Drivers hold a car door key by this grip, turn it with up to 1 N m and carry it in a pocket for ten years. Measured from where the metal blade leaves the grip, the blade's hidden end is 2.5 mm thick, widens from 8.5 to 16 mm, ends at 11.5 mm, and has two 3 mm holes at 7 mm, 3.5 mm either side of the centre line. A ring of 0.8 mm wire, 22 mm across and wound one and a half turns, must pass through the grip beyond the metal. There are two keys to a lock, which makes 200,000 grips a year.

The grip must never work loose, so it is moulded over the metal in black PC-ABS. The plastic flows through the two holes and ties both faces together, and the 16 mm wide heel carries the torque.

It is 5 mm thick, which puts 1.25 mm of plastic over each face of the metal, and 0.95 mm under the grip grooves. Four of these, 0.3 mm deep at 1.65 mm pitch, run across each face and fade out round the edge, save the one nearest the blade, which still nicks the parting line 0.08 mm deep. The outline is 19 mm long and widens toward the ring to about 24.7 mm, with rounded corners and edges for the pocket.

The slot for the ring is about 20 mm long and 3 mm high, room for two strands of wire side by side. It lies 15 mm from the blade's exit, so nearly 2 mm of plastic stays between it and the metal. Its walls have 3 degrees of draft toward both faces.

The part in FreeCAD (millimetres):

```python
"""Key head."""

import math

import FreeCAD as App
import Part
from FreeCAD import Vector

DRAFT = 1
BLADE_W, BLADE_T = 8.5, 2.5
HEEL_W, HEEL_L, HEEL_NECK, HEEL_R, HEEL_HOLE, HEEL_HOLES = 16, 11.5, 2.5, 1.5, 3, [(-3.5, 7), (3.5, 7)]
HEAD_L, HEAD_T, HEAD_EDGE = 19, 5, 2.1
HEAD_CORNERS = [(9.5, 0, 8), (13.2, HEAD_L, 4)]
EYE_Y, EYE_L, EYE_W = 15, 20.2, 3.2
GRIP_FIRST, GRIP_PITCH, GRIPS, GRIP_R, GRIP_DEPTH = 2.8, 1.65, 4, 0.7, 0.3


def rounded(corners, thickness):
    """A plate about the XY plane from its corners (x, y, radius)."""
    points = [Vector(x, y, -thickness / 2) for x, y, r in corners]
    outline = Part.makePolygon(points + points[:1])
    plate = Part.Face(outline).extrude(Vector(0, 0, thickness))
    for x, y, r in corners:
        if r:
            corner = Vector(x, y, 0)
            edge = min(plate.Edges, key=lambda e: e.CenterOfMass.distanceToPoint(corner))
            plate = plate.makeFillet(r, [edge])
    return plate


def both_sides(corners):
    return corners + [(-x, *rest) for x, *rest in reversed(corners)]


def make_heel():
    """The end of the key blade that sits in the head."""
    flare = HEEL_NECK + (HEEL_W - BLADE_W) / 2
    corners = both_sides([
        (BLADE_W / 2, -HEEL_NECK, 0),
        (BLADE_W / 2, HEEL_NECK, HEEL_R),
        (HEEL_W / 2, flare, HEEL_R),
        (HEEL_W / 2, HEEL_L, HEEL_R),
    ])
    heel = rounded(corners, BLADE_T)
    for x, y in HEEL_HOLES:
        heel = heel.cut(Part.makeCylinder(HEEL_HOLE / 2, BLADE_T, Vector(x, y, -BLADE_T / 2)))
    return heel


def make_eye():
    """The slot for the key ring, widening from the parting line to both faces."""
    h = HEAD_T / 2
    r = (EYE_W - 0.2) / 2
    r_face = r + h * math.tan(math.radians(3 * DRAFT))
    x = EYE_L / 2 - r
    points = [
        Vector(-x, EYE_Y, -h),
        Vector(-x, EYE_Y + r_face, -h),
        Vector(-x, EYE_Y + r, 0),
        Vector(-x, EYE_Y + r_face, h),
        Vector(-x, EYE_Y, h),
    ]
    section = Part.Face(Part.makePolygon(points + points[:1]))
    side = section.extrude(Vector(2 * x, 0, 0))
    end = section.revolve(Vector(-x, EYE_Y, 0), Vector(0, 0, 1), 180)
    centre, axis = Vector(0, EYE_Y, 0), Vector(0, 0, 1)
    return side.multiFuse([end, side.rotated(centre, axis, 180), end.rotated(centre, axis, 180)])


def grip_groove(y, width):
    """A round wire looped about the head at y."""
    h = HEAD_T / 2 + GRIP_R - GRIP_DEPTH
    s = width / 2 + GRIP_R + 0.1 - h
    loop = Part.Wire([
        Part.makeLine(Vector(-s, y, h), Vector(s, y, h)),
        Part.Arc(Vector(s, y, h), Vector(s + h, y, 0), Vector(s, y, -h)).toShape(),
        Part.makeLine(Vector(s, y, -h), Vector(-s, y, -h)),
        Part.Arc(Vector(-s, y, -h), Vector(-s - h, y, 0), Vector(-s, y, h)).toShape(),
    ])
    circle = Part.Wire(Part.makeCircle(GRIP_R, Vector(-s, y, h), Vector(1, 0, 0)))
    return loop.makePipeShell([circle], True, False)


blank = rounded(both_sides(HEAD_CORNERS), HEAD_T)
rims = [e for e in blank.Edges if abs(e.CenterOfMass.z) > HEAD_T / 2 - 0.01]
head = blank.makeFillet(HEAD_EDGE, rims)

head = head.cut(make_eye())

# The grip grooves follow the rounded edge and fade out before the parting line, save the first, which still nicks it 0.08 deep
for y in [GRIP_FIRST + k * GRIP_PITCH for k in range(GRIPS)]:
    across = Part.makeLine(Vector(-HEAD_L, y, 0), Vector(HEAD_L, y, 0))
    width = blank.common(across).Edges[0].Length
    head = head.cut(grip_groove(y, width))

result = head.cut(make_heel())
Part.show(result)
```
